- Moves the plunger of a 10 µL syringe up and down by 55 mm, at up to 600 mm/s.
- Datum: lead screw axis, at the lower stop; x right, y to the rear.
- Nut: 8 mm body, 10 mm long, hanging from a flange with two holes 13 mm apart in x. The screw has a 12 mm lead and pushes with 25 N at most.
- Syringe axis: (8.5, -16). The plunger's button is 7 mm across and 6 mm high, centred 5 mm up. It must sit on the axis whenever a hand-turned M3 screw clamps it from the front.
- An upright 8 mm rod at (7, 18.5) is free to take the screw's torque.
- Stops: a ledge at 0 and an edge at 67 mm.
- A wall stands between screw and syringe, y = -9.5 to -7, and ends at x = 3.5.
- 2,000 a year.

Two stops 67 mm apart and 55 mm of travel leave a carrier 12 mm high. I mould it in glass-filled nylon. One slide in the tool forms the boss for the clamp screw.

Two round bosses hold nut and button. A 3 mm web joins them and passes the wall's end with 0.5 mm to spare.

The screw tries to turn the carrier. At 25 N the torque is 25 × 12 / 2π = 48 N mm before friction. The rod is 19.8 mm away, so a fork there carries only 2.4 N, and prongs of 2.5 x 3 mm are enough. The slot has 0.1 mm of play in all. The button is about as far from the screw as the rod is, so it strays by 0.05 mm at most.

The button's socket is a square turned by 45°, 0.15 mm larger on each side. Its centre lies 0.21 mm forward, so the clamp screw pushes the button into the rear corner and exactly onto the syringe's axis. A threaded metal insert takes the clamp screw's wear.

CAD program (CadQuery, mm):

```python
"""Plunger carrier. The brief's datum, the lead screw's axis at the lower stop, lies at (38, 96.5, 216) here."""

from math import cos, hypot, radians, sin, tan
import cadquery as cq

WALL = 2.5
DRAFT = 0.6
OUTER_RING = 93
NEEDLE_ANGLE = 60
NEEDLE_X, NEEDLE_Y = OUTER_RING * cos(radians(NEEDLE_ANGLE)), OUTER_RING * sin(radians(NEEDLE_ANGLE))
ROD, ROD_D = (45, 115), 8
LEAD_IN = 0.5
NUT_PITCH = 13
TRACK_X, TRACK_Z = (23, 41.5), 216
LEAD = (38, 96.5)
BUTTON_Z, CARRIER_H = 221, 12
UP = (0, 0, 1)
DOWN = (0, 0, -1)
FRONT = (0, -1, 0)


def outline(*corners):
    """A sketch through corners (x, y); a third number rounds that corner."""
    points = [c[:2] for c in corners]
    face = cq.Sketch().polygon(points + points[:1])
    for x, y, r in (c for c in corners if len(c) == 3):
        face = face.reset().vertices(cq.selectors.NearestToPointSelector((x, y, 0))).fillet(r)
    return face.reset()


def rounded_square(side, r):
    return cq.Sketch().rect(side, side).vertices().fillet(r).reset()


def peg(point, d, h, way=UP, draft=DRAFT):
    """A drafted boss or core pin, d across at its root."""
    return cq.Solid.makeCone(d / 2, d / 2 - h * tan(radians(draft)), h, cq.Vector(*point), cq.Vector(*way))


CARRIER_TOP = TRACK_Z + CARRIER_H
BUTTON_SIZE, THUMB_SEAT_Y, NUT_D = (7, 6), NEEDLE_Y - 9, 8
NUT_SCREWS = [(LEAD[0] - NUT_PITCH / 2, LEAD[1]), (LEAD[0] + NUT_PITCH / 2, LEAD[1])]
SOCKET_PLAY, FORK_PLAY, FORK_T = 0.15, 0.1, 3


def make_plunger_carrier():
    edge, reach = TRACK_X[1] + 0.5, hypot(ROD[0] - LEAD[0], ROD[1] - LEAD[1])
    bottom = cq.Plane(origin=(0, 0, TRACK_Z), xDir=(1, 0, 0), normal=UP)
    toward_rod = cq.Plane(origin=(*LEAD, TRACK_Z), xDir=(ROD[0] - LEAD[0], ROD[1] - LEAD[1], 0), normal=UP)
    slot, socket = (ROD_D + FORK_PLAY) / 2, BUTTON_SIZE[0] / 2 + SOCKET_PLAY

    carrier = cq.Workplane(obj=peg((*LEAD, TRACK_Z), 11.6, CARRIER_H))
    carrier = carrier.union(cq.Workplane(obj=peg((NEEDLE_X, NEEDLE_Y, TRACK_Z), 11.6, CARRIER_H)))
    for x, y in NUT_SCREWS:
        carrier = carrier.union(cq.Workplane(obj=peg((x, y, TRACK_Z), 4.8, CARRIER_H)))
    web = (
        cq.Workplane(bottom)
        .moveTo(edge, NEEDLE_Y + 3.5)
        .rect(3, LEAD[1] - 0.5 - (NEEDLE_Y + 3.5), centered=False)
        .extrude(CARRIER_H, taper=DRAFT)
    )
    carrier = carrier.union(web)

    # The fork on the guide rod takes the lead screw's torque; the button then strays by 0.05 at most
    prongs = [
        (3, -3.5),
        (reach - 9, -3.5, 2),
        (reach - 6, -slot - WALL, 2),
        (reach + 2, -slot - WALL, 1),
        (reach + 2, -slot, 0.5),
        (reach - slot - 0.7, -slot, slot - 1),
    ]
    fork = outline(*prongs, *[(a, -b, *r) for a, b, *r in prongs[::-1]])
    carrier = carrier.union(cq.Workplane(toward_rod).placeSketch(fork).extrude(FORK_T))
    rib = (
        cq.Workplane(toward_rod)
        .moveTo(3, -1)
        .rect(reach - slot - 1.2 - 3, 2, centered=False)
        .extrude(CARRIER_H - 3, taper=DRAFT)
    )
    carrier = carrier.union(rib)
    thumb_boss = peg((NEEDLE_X, NEEDLE_Y - 3, BUTTON_Z), 7.8, NEEDLE_Y - 3 - THUMB_SEAT_Y, FRONT, 1)
    carrier = carrier.union(cq.Workplane(obj=thumb_boss))

    # The thumb screw seats the button in a vee, where it lies on the needle's axis
    vee = cq.Plane(origin=(NEEDLE_X, NEEDLE_Y - SOCKET_PLAY * 2 ** 0.5, TRACK_Z), xDir=(1, 1, 0), normal=UP)
    seat = rounded_square(2 * socket, 3)
    mouth = rounded_square(2 * (socket + LEAD_IN), 3 + LEAD_IN)
    carrier = carrier.cut(
        cq.Workplane(vee).placeSketch(seat).extrude(BUTTON_Z + BUTTON_SIZE[1] / 2 - TRACK_Z)
    )
    carrier = carrier.cut(
        cq.Workplane(vee)
        .placeSketch(mouth, seat.moved(cq.Location(cq.Vector(0, 0, LEAD_IN))))
        .loft(ruled=True)
    )

    carrier = carrier.cut(cq.Workplane(obj=peg((*LEAD, CARRIER_TOP), NUT_D + 0.3, CARRIER_H, DOWN)))
    carrier = carrier.cut(
        cq.Workplane("XY", origin=(0, 0, CARRIER_TOP)).pushPoints(NUT_SCREWS).circle(1.8 / 2).extrude(-8.2)
    )
    for d, depth in ((4, 4), (3.2, 7)):
        carrier = carrier.cut(
            cq.Workplane("XZ", origin=(NEEDLE_X, THUMB_SEAT_Y, BUTTON_Z)).circle(d / 2).extrude(-depth)
        )
    return carrier


result = make_plunger_carrier()
```
